Needed: the seat for a swivel caster at the front end of a rocking steel arm. 400 a year.

From the caster's swivel axis: the arm is an upright plate 16 mm thick, whose inner face is 46 mm outboard. It ends 35 mm ahead of the axis. A slot through it, 40.4 long and 12.4 high, is centred on the axis and level with the seat.

The caster's top plate is 100 mm along the robot and 85 across, with four M8 screws on 80 × 60. In the hardest stop it pushes up with 3.6 kN.

One obstacle: a service socket in the nose has a corner 54 mm ahead of the axis, right beside the plane of the arm's inner face. When the arm rocks, the seat moves about 3 mm towards it.

The seat hangs off one side of the arm, so its root decides the thickness. 3.6 kN × 46 mm = 166 N m act on the 87 mm that lie against the arm. In 12 mm plate that is 79 MPa, low for S355.

The pad is laser-cut, 104 × 92, just larger than the caster's plate. A tenon 40 wide goes 15 mm into the 16 mm arm and places the pad before it is welded. The four M8 threads use the full 12 mm and are cut after welding, so they stay true to the arm.

A square front corner would end 52 mm ahead of the axis and touch the socket when the arm rocks. A 14 mm cut removes it. The two inboard corners have a radius of 8.

The model, in build123d:

```python
"""Caster pad. The origin lies on the arm's inner face, abreast of the swivel axis, which stands at y = -46; -x points ahead and +y outboard.

Its tenon, on +y, goes into the arm; its cut corner clears the service socket.
"""

import math
from collections import namedtuple
from build123d import *

SHELF_T = 12
TENON_L = 40
Caster = namedtuple("Caster", "at wheel trail height plate pitch screw race well")
FRONT_CASTER = Caster((-340, 232, 90), (75, 36), 25, 110, (85, 100, 8), (60, 80), 8, 78, 156)
ROCKER_Y, ROCKER_T = 279, 15
SKIM = 1
ARM_R, CASTER_PAD, CASTER_PAD_Y, CASTER_PAD_CUT = 8, (104, 92), ROCKER_Y - SKIM, 14
SIDES = (-1, 1)
UP = (Align.CENTER, Align.CENTER, Align.MIN)


def sin(angle):
    return math.sin(math.radians(angle))


def cos(angle):
    return math.cos(math.radians(angle))


def turned_by(x, y, angle):
    return x * cos(angle) - y * sin(angle), x * sin(angle) + y * cos(angle)


def grid(pitch, centre=(0, 0)):
    return [(centre[0] + i * pitch[0] / 2, centre[1] + j * pitch[1] / 2) for i in SIDES for j in SIDES]


def placed(points, at):
    """Points of a piece that stands at (x, y, turn)."""
    return [(at[0] + x, at[1] + y) for x, y in (turned_by(*p, at[2]) for p in points)]


def drill(points, d, z0, z1):
    """Cuts holes along z out of the part that is being built."""
    with Locations(*[(x, y, z0) for x, y in points]):
        Cylinder(d / 2, z1 - z0, align=UP, mode=Mode.SUBTRACT)


CASTER_PAD_SCREWS = placed(grid(FRONT_CASTER.pitch), (0, FRONT_CASTER.at[1] - CASTER_PAD_Y, FRONT_CASTER.at[2]))

length, width = CASTER_PAD
with BuildPart() as pad:
    with BuildSketch() as outline:
        Rectangle(length, width, align=(Align.CENTER, Align.MAX))
        chamfer(outline.vertices().sort_by_distance((-length / 2, 0))[0], CASTER_PAD_CUT)
        fillet(outline.vertices().group_by(Axis.Y)[0], ARM_R)
        Rectangle(TENON_L, 2 * ROCKER_T)
    extrude(amount=SHELF_T)
    drill(CASTER_PAD_SCREWS, FRONT_CASTER.screw, 0, SHELF_T)

result = pad.part
```
